- Carries a gearmotor inside a robot's hull and lets it slide forward to tension a chain.
- Datum: the motor's axis at its mounting face; x forward, y up.
- Motor: centring boss 30 mm across, four M6 threads on a 48 mm square, gearbox 80 mm across.
- Below, a fixed 4 mm lug stands against the plate's outer face, from y -77.3 to -45.3. Two M6 bolts come through its slots from outside, at x -31.3 and 7.7, y -61.3. There is no access to hold nuts behind.
- A pusher screw acts forward at y -66.3, with its tip at x -42.
- Room: frame rail at y -77.3; side panel 13 mm outside the mounting face.
- Load: chain pull of 780 N, 62.5 degrees below horizontal to the rear, 21.5 mm outside the mounting face.
- Damp air. 100 a year.

Everything this plate does lies in one plane, so it is a flat laser-cut piece of 5052 sheet with no folds.

The chain pulls outside the plate and bends it above the lug. The downward part is 780 x sin 62.5° = 692 N, and it acts 19.5 mm from the middle of a 4 mm plate: 13.5 N m. Across the 66 mm neck that gives about 77 MPa, well below the sheet's yield. The heads of the motor's own screws end 10 mm from the mounting face, so they clear the side panel.

A 30.3 mm hole centres the motor on its boss, and four 6.6 mm holes take its screws. The foot has two 8.7 mm holes for pressed-in M6 nuts, since nobody can hold loose ones behind it. Its rear edge reaches back to x -42 to meet the pusher screw. Its lower edge stops at y -71, 6.3 mm above the rail, so the plate slides freely. All outer corners are rounded to 4 mm.

The part in build123d (millimetres):

```python
"""Motor plate."""

import math
from functools import cache
from build123d import *

SIDES = (-1, 1)  # the two signs from which grid sets out its points
WHEEL_D = 100
WHEELBASE = 570
BELT_T = 7
TREAD_H = 4
END_X, END_Z = WHEELBASE / 2, WHEEL_D / 2 + BELT_T + TREAD_H
PLATE_T = 4
CHAIN_PITCH = 8
CHAIN_TEETH = 17
CHAIN_LINKS = 54
CHAIN_ANGLE = 62.5
CHAIN_C = (CHAIN_LINKS - CHAIN_TEETH) / 2 * CHAIN_PITCH
MOTOR_X = CHAIN_C * math.cos(math.radians(CHAIN_ANGLE)) - END_X
MOTOR_Z = CHAIN_C * math.sin(math.radians(CHAIN_ANGLE)) + END_Z
MOTOR_BOLTS = 48
MOTOR_BOSS = 30
MOUNT_XS = (-248, -209)
MOUNT_Z = 131
MOTOR_PLATE = ((33, 33), (-33, 33), (-33, -33), (-42, -50), (-42, -71), (20, -71), (33, -33))  # from the motor's axis
CLEAR = {3: 3.4, 4: 4.5, 5: 5.5, 6: 6.6, 8: 9}
CLINCH = {4: (5.4, 7.9, 2), 5: (6.4, 8.7, 2), 6: (8.7, 11, 4)}  # hole, body, height


def holes(points, d):
    """Round holes in the sketch that is being drawn."""
    with Locations(*points):
        Circle(d / 2, mode=Mode.SUBTRACT)


def grid(pitches, x=0, y=0):
    return [(x + a * pitches[0] / 2, y + b * pitches[1] / 2) for b in SIDES for a in SIDES]


MOUNT_AT = [(x, MOUNT_Z) for x in MOUNT_XS]


@cache
def make_motor_plate():
    """Its origin is the motor's axis; its foot is clamped to the lug."""
    with BuildPart() as plate:
        with BuildSketch() as flat:
            Polygon(*MOTOR_PLATE, align=None)
            fillet(flat.vertices(), 4)
            holes([(0, 0)], MOTOR_BOSS + 0.3)
            holes(grid((MOTOR_BOLTS, MOTOR_BOLTS)), CLEAR[6])
            holes([(x - MOTOR_X, z - MOTOR_Z) for x, z in MOUNT_AT], CLINCH[6][0])
        extrude(amount=PLATE_T)
    return plate.part


result = make_motor_plate()
```
